Inside a steam safety valve, the disc slides in a guide that also limits its lift. Your datum is the ledge in the body that carries the guide; heights are positive upward.

The ledge is 38 mm wide inside, in a register bore of 42 mm that is 2.5 mm deep. The bonnet screws down and clamps the guide with a ring face, 37 to 43 mm in diameter, at +3 mm.

The disc's shank is 13.4 mm in diameter and reaches +4.5 mm when shut. Its head, 22 mm wide, has its back at −13 mm and must stop after 3.5 mm of lift. The disc may run 180 °C hotter than the guide.

A spring plate of 26 mm diameter has its underside at +9 mm. Condensate from the bonnet must drain down past the guide.

At the stop, expect about 20 N and the knock of each opening. Quantity: 2,000 a year.

Four faces matter: the bore, the lower end that stops the disc, the register that centres the guide, and the flange's underside, which sits on the ledge and sets the guide square. I turn all four in one chucking, so the disc meets its seat and its stop squarely.

The bore is 13.5 mm. A disc 180 °C hotter grows about 0.04 mm, so the 0.1 mm of play doesn't close. The sleeve is 18 mm outside and runs from −9.5 to +6 mm. Its lower end gives the 3.5 mm of lift, and its top stays 3 mm below the spring plate. The shank has about 13 mm of guided length when shut.

The flange is 3 mm thick and 41.94 mm in diameter, a close fit in the register. It stands 0.5 mm above the register bore, so the bonnet clamps it. A 2 mm hole through the flange, 14 mm from the axis, drains the bonnet.

Brass turns cleanly and runs well against a steel shank.

The model, in CadQuery:

```python
"""Guide. Its lower end stops the lift, and the disc's back then shuts the sliding gap. The spring's room drains through the flange.

The model's z = 0 is the guide's lower end, 9.5 mm below the ledge. SEAT_Z and BONNET_Z are heights above the valve's inlet end."""

import cadquery as cq

SEAT_Z = 60
BONNET_Z = 80
LIFT = 3.5
PLAY = 0.06
THROAT_D = 12.5
SEAT_D = 14.5
REGISTER_D = 42
DISC_T = 4
GUIDE_D, GUIDE_H, FLANGE_T, DRAIN_D, DRAIN_X = 18, 15.5, 3, 2, 14
SEAL_D = (THROAT_D + SEAT_D) / 2
GUIDE_Z = SEAT_Z + DISC_T + LIFT
GUIDE_FLANGE_Z = BONNET_Z - FLANGE_T - GUIDE_Z


def section(*corners):
    """Half the section of a round piece, from (diameter, z) corners."""
    return cq.Workplane("XZ").polyline([(d / 2, z) for d, z in corners]).close()


GUIDE_LOWER = [(GUIDE_D - 1.5, 0), (GUIDE_D, 0.75), (GUIDE_D, GUIDE_FLANGE_Z), (REGISTER_D - PLAY - 0.6, GUIDE_FLANGE_Z), (REGISTER_D - PLAY, GUIDE_FLANGE_Z + 0.3)]
GUIDE_UPPER = [(REGISTER_D - PLAY, GUIDE_FLANGE_Z + FLANGE_T), (GUIDE_D, GUIDE_FLANGE_Z + FLANGE_T), (GUIDE_D, GUIDE_H - 0.75), (GUIDE_D - 1.5, GUIDE_H)]
GUIDE_BORE = [(SEAL_D + 1, 0), (SEAL_D, 0.5), (SEAL_D, GUIDE_H)]

guide = section(*GUIDE_LOWER, *GUIDE_UPPER, *reversed(GUIDE_BORE)).revolve(360, (0, 0, 0), (0, 1, 0))
drain = cq.Workplane("XY", origin=(DRAIN_X, 0, GUIDE_FLANGE_Z)).circle(DRAIN_D / 2).extrude(FLANGE_T)

result = guide.cut(drain)
```
